Each end of a gantry's travel needs a target that trips an inductive limit switch before the carriage meets its stop. The stop is a block of 25 x 56 mm, long side along the travel, under an aluminium beam; from its centre, two M6 screws stand 19 mm either way along the travel and a 10 mm dowel, which takes the impact, 18.5 mm toward the front, in an ear of the block that is 18 mm wide and reaches 27.5 mm forward, and the target is clamped between block and beam. The switch passes 3.5 mm below the beam with its sensing end from 23.5 mm forward of the stop's centre, detects steel at 5 mm, and is centred 38 mm inward of the stop when the buffer touches; it must trip at least 8 mm earlier. The other end is a mirror image, and 600 are needed a year among chips.

An inductive switch sees aluminium at less than half its range for steel, so it ignores the beam at 3.5 mm and reliably finds a steel target at 1.5 mm. That sets the sheet: 2 mm DC01, which leaves those 1.5 mm of running gap.

The plate covers the stop's 56 mm length. A tongue 16 mm wide, from 22 to 38 mm forward of the centre, reaches 48 mm inward, so the switch trips 10 mm before the buffer touches. The dowel passes a 10.5 mm hole with play all round, and the impact bypasses the sheet. The M6 holes are 6.6 mm.

Being flat, the same piece turns over for the other end. Laser cutting needs no tool, and the corners have 2 mm radii. Zinc plating protects it.

The model, in build123d:

```python
"""X dog."""

from build123d import *

CLEARANCE = {2.5: 2.9, 3: 3.4, 4: 4.5, 5: 5.5, 6: 6.6, 8: 9}
DOWN = (Align.CENTER, Align.CENTER, Align.MAX)


def both(size, about=0):
    return about - size, about + size


STOP_SIZE = (25, 56, 18)
STOP_SCREWS = [(0, y) for y in both(19)]
STOP_PIN = (-18.5, 0)
DOG_T, DOG_TONGUE_X, DOG_REACH, DOG_R, DOG_PIN_HOLE = 2, (-38, -22), STOP_SIZE[1] / 2 + 20, 2, 10.5


def seats(normal, level, spots):
    """Places on the face at `level` that looks along `normal`; a spot holds the other two of x, y, z."""
    k = "XYZ".index(normal[1])
    way = [float(normal[0] + "1") * (i == k) for i in range(3)]
    return [Plane(origin=(*spot[:k], level, *spot[k:]), z_dir=way).location for spot in spots]


def on(normal, level, spots):
    return Locations(*seats(normal, level, spots))


def bore(diameter, depth):
    Cylinder(diameter / 2, depth, align=DOWN, mode=Mode.SUBTRACT)


def outline(points):
    """A face through corners (u, v), or (u, v, radius) where they are rounded."""
    if sum(a[0] * b[1] - a[1] * b[0] for a, b in zip(points, [*points[1:], points[0]])) < 0:
        points = points[::-1]
    with BuildSketch() as shape:
        Polygon(*(p[:2] for p in points), align=None)
        for p in points:
            if len(p) > 2:
                fillet(shape.vertices().sort_by_distance((*p[:2], 0))[0], p[2])
    return shape.sketch


DOG_OUTLINE = [(DOG_TONGUE_X[0], -STOP_SIZE[1] / 2, DOG_R), (STOP_SIZE[0] / 2, -STOP_SIZE[1] / 2, DOG_R), (STOP_SIZE[0] / 2, STOP_SIZE[1] / 2, DOG_R),
               (DOG_TONGUE_X[1], STOP_SIZE[1] / 2, DOG_R), (DOG_TONGUE_X[1], DOG_REACH, DOG_R), (DOG_TONGUE_X[0], DOG_REACH, DOG_R)]

with BuildPart() as dog:
    extrude(outline(DOG_OUTLINE), DOG_T)
    with on("+Z", DOG_T, STOP_SCREWS):
        bore(CLEARANCE[6], DOG_T)
    with on("+Z", DOG_T, [STOP_PIN]):
        bore(DOG_PIN_HOLE, DOG_T)

result = dog.part
```
